- Closes a well in the deck of a sealed mower chassis and guides the 12 mm stem of a plunger that slides in it.
- Datum: the deck's top face and the well's axis.
- Two 2.9 mm screws enter the deck at y = ±17.5 mm.
- An O-ring of 23 × 1.5 mm lies in the deck round the well and must be pressed all round.
- From below, a 17 mm spring (1 mm wire) pushes on this part. The plunger's 14 mm collar strikes it after 6 mm of lift, with up to 21 N.
- A rubber boot with a 17.4 mm bore, 3 mm high at its foot, has to grip it from outside.
- A coil spring stands on the stem from z = 11.5 up.
- Rain and hosing above, dry below; 120,000 a year.

Only two screws press the O-ring, so the flange between them must not bow. I make it 3 mm thick in PA6-GF30 and shape it as a rounded diamond: 4.5 mm ends round the screws and nearly 15 mm to each side of the axis, which covers the ring's 26 mm outside.

A collar, 18 mm across and 4 mm high, stretches the boot by 0.6 mm and gives its 3 mm foot a full seat. It also lengthens the guide. The 12.2 mm bore runs true for 6 mm, with a small lead-in at its lower end to find the stem.

The plunger's collar meets the rim of that lead-in, a ring from 13.2 to 14 mm across. At 21 N that is a little over 1 MPa. The top ends at z = 7, so the coil spring stays 4.5 mm clear.

The part in CadQuery (millimetres):

```python
"""Post cap. The well's axis is the z axis; the deck's top face, the brief's z = 0, lies at z = 160 here."""

import math
import cadquery as cq

DRAFT = 1
DECK_Z = 160
SMALL_CLEAR = 3.2
PLUNGER_STEM = 12
POST_SCREW = 17.5
CAP_T = 3
HALL_HOLES = [(0, -POST_SCREW), (0, POST_SCREW)]


def tan(degrees):
    return math.tan(math.radians(degrees))


def rod_seat(floor, mouth, d):
    """A round bore, true to d over a land that starts at floor, then widening to a lead-in at mouth."""
    lead = math.copysign(0.8, mouth - floor)
    land = floor + math.copysign(min(7, abs(mouth - floor) - 1), lead)
    wide = d / 2 + abs(mouth - lead - land) * tan(2)
    return (
        cq.Workplane("XZ")
        .polyline([(0, floor), (d / 2, floor), (d / 2, land), (wide, mouth - lead), (wide + 0.5, mouth), (0, mouth)])
        .close()
        .revolve(360, (0, 0, 0), (0, 1, 0))
    )


def post_flange(z0, z1):
    """Lies on a post's two screws."""
    return (
        cq.Workplane("XY", origin=(0, 0, z0))
        .polyline([(0, -POST_SCREW - 10.5), (17, 0), (0, POST_SCREW + 10.5), (-17, 0)])
        .close()
        .extrude(z1 - z0)
        .edges(">X or <X")
        .fillet(13)
        .edges(">Y or <Y")
        .fillet(4.5)
        .faces(">Z")
        .workplane(origin=(0, 0, z1))
        .pushPoints(HALL_HOLES)
        .hole(SMALL_CLEAR)
    )


boss = cq.Workplane("XY", origin=(0, 0, DECK_Z + CAP_T)).circle(18 / 2).extrude(4, taper=DRAFT)

cap = (
    post_flange(DECK_Z, DECK_Z + CAP_T)
    .union(boss)
    .cut(rod_seat(DECK_Z + CAP_T + 4, DECK_Z, PLUNGER_STEM + 0.2))
)

result = cap
```
